The carriage of a stone router needs a front cover that keeps splash and hands off the Z drive.

Datum is the head's top front edge; depths run backward, heights downward. The carriage plate is 236 mm wide, 52 to 95 mm deep, and reaches from 71 to 736 mm down. Each of its side edges has M5 threads at 116, 286, 436 and 696 mm down, the upper two 75 mm deep, the lower two 63 mm.

A slide moves vertically, its front 5 mm deep. Fittings on it stick out forward, up to 192 mm wide, and rise to 170 mm down. Below 371 mm, side plates begin at 72 mm depth. Above that, side panels 2 mm thick continue the cover from 190 mm depth. A 2 mm roof lies on top.

The cover must come off upward. 200 a year.

The cover has to wrap the carriage and leave the slide free, so it is one U of 2 mm DC01, laser-cut, folded twice and powder coated. It is 240 mm wide, which puts its sides flat on the 236 mm carriage. Eight M5 screws enter from the sides. Once they and the roof are off, it lifts away upward.

The front has a window 196 mm wide, open at the bottom. That leaves 2 mm on each side of the 192 mm fittings. The window ends 151 mm down, 19 mm above the highest point they reach. A strip of 22 mm remains on each side, and the fold stiffens it. The front sheet lies 3 mm ahead of the slide.

The window alone would not keep hands and splash off the Z drive. With the slide at its lowest, its top edge is 386 mm down, so 235 mm of the window would stand open above it, onto the turning ball screw, and the rising slide could shear fingers against the window's top edge. A bought spring roller blind therefore closes the window above the slide. Its band is made of aluminium slats 220 mm wide. They overlap the window by 12 mm on each side and come to rest on the strips there, so a hand can't press them in as it could cloth.

The blind hangs on four M4 studs, 15 and 35 mm down, welded to the front sheet's outer face after folding; their threads are masked for the powder coat. They need no holes, which would let splash in. Lower down, a screw through the sheet would be struck by the slide, which rises to 86 mm down, 3 mm behind it. So the blind's case is held from above only, and has the room from 45 to 130 mm down.

The slide's designer is asked for a bar 192 mm long, 10 mm high and 8 mm thick, screwed to the slide's front 3 mm above the fittings. It stands 3 mm ahead of the front sheet, and the band's end hooks under it. With the slide at its highest, the bar stays 6 mm below the window's top edge and 27 mm below the case, which leaves room for a finger. With the slide at its lowest, the bar's lower edge is 467 mm down, 337 mm below the case, so the band must pull out 350 mm. It is unhooked before the cover is lifted.

The sides are 190 mm deep at the top, where the side panels are welded on. Below 370 mm they step back to 71 mm and pass the side plates with 1 mm to spare. The upper edge starts 2 mm down, under the roof.

The part in build123d (millimetres):

```python
"""Head cover."""

import math
from typing import NamedTuple
from build123d import *

SHEET = 2
PLATE = 20
SIDE_TOP = 585


class Guide(NamedTuple):
    """A profile rail with its block, to ISO 12090."""
    rail_w: float
    rail_h: float
    screw: int
    seat: float
    height: float
    block_w: float
    block_l: float
    body_l: float
    lift: float
    pattern: tuple
    thread: float


GUIDE_25 = Guide(23, 22, 6, 9, 40, 48, 84, 58, 5.5, (35, 35), 8)
PAD_T = 10
REAM_STOCK = 0.2
REAM_ROOM = 1
Y_SEAT = SIDE_TOP + PAD_T
BLOCK_SEAT = (68, 1)  # width and depth of a milled seat
FOOT_Z = Y_SEAT + GUIDE_25.height - BLOCK_SEAT[1]
FOOT_TOP = FOOT_Z + PLATE
BEAM_TUBE = (150, 300, 8)
BEAM_Z = 825
BEAM_TOP = BEAM_Z + BEAM_TUBE[1] / 2
HEAD_W = 240
HEAD_FRONT = 360
HEAD_LOW = 675
HEAD_TOP = 1416
WINDOW_W, WINDOW_TOP, HEAD_SPLIT_Y = 196, 1265, 431
HEAD_LEG = 190  # the brake folds the cover no deeper, so the rest of each side is welded on
BLIND_STUD, BLIND_STUD_XS, BLIND_STUD_ZS = (4, 10), (-90, 90), (-35, -15)  # M4 studs that carry the roller blind
SHELF_TOP = BEAM_TOP + FOOT_TOP - SIDE_TOP
HEAD_SCREWS = [(423, 720), (423, 980), (435, 1130), (435, 1300)]
PITCH = {3: 0.5, 4: 0.7, 5: 0.8, 6: 1, 8: 1.25, 12: 1.75, 20: 2.5}
CLEARANCE = {3: 3.4, 4: 4.5, 5: 5.5, 6: 6.6, 8: 9, 12: 13.5, 20: 22}
COUNTERBORE = {3: 6, 5: 9.5, 6: 11, 8: 14}
SUNK_HEAD = 2.24
SIDES = (-1, 1)


class Holes(NamedTuple):
    """Like holes: their mouths, the way in, diameter and depth. Slots also have a run, from centre to centre."""
    at: list
    way: tuple
    d: float
    depth: float
    kind: str = "drill"
    blind: bool = False
    seat: tuple = ()
    sink: float = 0
    run: tuple = ()


def clear(m, at, way, depth, seat=0, sunk=False):
    """Clearance holes for screws of size m, plain, counterbored to the depth seat, or countersunk."""
    return Holes(at, way, CLEARANCE[m], depth, seat=(COUNTERBORE[m], seat) if seat else (), sink=SUNK_HEAD * m * sunk)


def cut_slots(slots):
    """Cuts slots, with their seats, in the piece being built."""
    for width, depth in filter(None, (slots.seat, (slots.d, slots.depth))):
        with BuildSketch(*[Plane(p, x_dir=slots.run, z_dir=slots.way) for p in slots.at]) as mouths:
            SlotCenterToCenter(Vector(slots.run).length, width)
        extrude(mouths.sketch, depth, mode=Mode.SUBTRACT)


def drill(*tables):
    """Cuts holes in the piece being built. Under a blind thread or reamed hole the core hole goes deeper, and ends in the drill's point."""
    for h in tables:
        if h.kind == "slot":
            cut_slots(h)
            continue
        r = h.d / 2
        mouth, foot = [(r, 0)], [(r, h.depth), (0, h.depth)]
        if h.seat:
            mouth = [(h.seat[0] / 2, 0), (h.seat[0] / 2, h.seat[1]), (r, h.seat[1])]
        if h.sink:
            mouth = [(h.sink / 2, 0), (r, h.sink / 2 - r)]
        if h.blind:
            core, deep = (r - REAM_STOCK / 2, h.depth + REAM_ROOM) if h.kind == "ream" else (r - PITCH[h.d] / 2, h.depth + 3 * PITCH[h.d])
            foot = [(r, h.depth), (core, h.depth), (core, deep), (0, deep + core / math.tan(math.radians(59)))]
        cutter = Solid.revolve(Face(Wire.make_polygon([(x, 0, z) for x, z in [(0, 0), *mouth, *foot]])), 360, Axis.Z)
        with Locations(*[Plane(p, z_dir=h.way).location for p in h.at]):
            add(cutter, mode=Mode.SUBTRACT)


def span(x0, x1, y0, y1, mode=Mode.ADD):
    """A rectangle between limits, in the sketch being drawn."""
    with Locations(((x0 + x1) / 2, (y0 + y1) / 2)):
        Rectangle(abs(x1 - x0), abs(y1 - y0), mode=mode)


def outline(*corners, mode=Mode.ADD):
    """A polygon through the corners, in the sketch being drawn."""
    area = sum(a[0] * b[1] - a[1] * b[0] for a, b in zip(corners, corners[1:] + corners[:1]))
    Polygon(*(corners if area > 0 else corners[::-1]), align=None, mode=mode)


def far_face(t, corners):
    """The corners of a sheet's other face, which lies t to the left."""
    ways = [(Vector(b) - Vector(a)).normalized() for a, b in zip(corners, corners[1:])]
    lefts = [Vector(-w.Y, w.X) for w in (ways[0], *ways, ways[-1])]
    return [tuple(Vector(p) + (a + b) * (t / (1 + a.dot(b))))[:2] for p, a, b in zip(corners, lefts, lefts[1:])]


def folded(plane, t, *corners, r=None):
    """The section of a folded sheet: one face runs through the corners, the metal lies to its left, the inside radius is r, or t."""
    back, r = far_face(t, corners), r or t
    with BuildSketch(plane) as section:
        outline(*corners, *back[::-1])
        for before, corner, after, twin in zip(corners, corners[1:], corners[2:], back[1:]):
            turns_left = (Vector(corner) - Vector(before)).cross(Vector(after) - Vector(corner)).Z > 0
            inside, outside = (twin, corner) if turns_left else (corner, twin)
            fillet(section.vertices().sort_by_distance((*inside, 0))[0], r)
            fillet(section.vertices().sort_by_distance((*outside, 0))[0], r + t)
    return section.sketch


HEAD_SKIRT = SHELF_TOP + 2 - HEAD_TOP
HEAD_COVER_HOLES = [clear(5, [(s * HEAD_W / 2, y - HEAD_FRONT, z - HEAD_TOP) for y, z in HEAD_SCREWS], (-s, 0, 0), SHEET) for s in SIDES]

half, low = HEAD_W / 2, HEAD_LOW - HEAD_TOP
with BuildPart() as cover:
    extrude(folded(Plane.XY.offset(-SHEET), SHEET, (-half, HEAD_LEG), (-half, 0), (half, 0), (half, HEAD_LEG)), low + SHEET)
    with BuildSketch(Plane.YZ):  # the sides step round the side plates
        span(HEAD_SPLIT_Y - HEAD_FRONT, HEAD_LEG, low, HEAD_SKIRT)
    extrude(amount=half, both=True, mode=Mode.SUBTRACT)
    with BuildSketch(Plane.XZ):
        with Locations((0, low)):
            RectangleRounded(WINDOW_W, 2 * (WINDOW_TOP - HEAD_LOW), SHEET)
    extrude(amount=-SHEET, mode=Mode.SUBTRACT)
    with BuildSketch(Plane.XZ):  # studs, welded to the outer face
        with Locations(*[(x, z) for x in BLIND_STUD_XS for z in BLIND_STUD_ZS]):
            Circle(BLIND_STUD[0] / 2)
    extrude(amount=BLIND_STUD[1])
    drill(*HEAD_COVER_HOLES)

result = cover.part
```
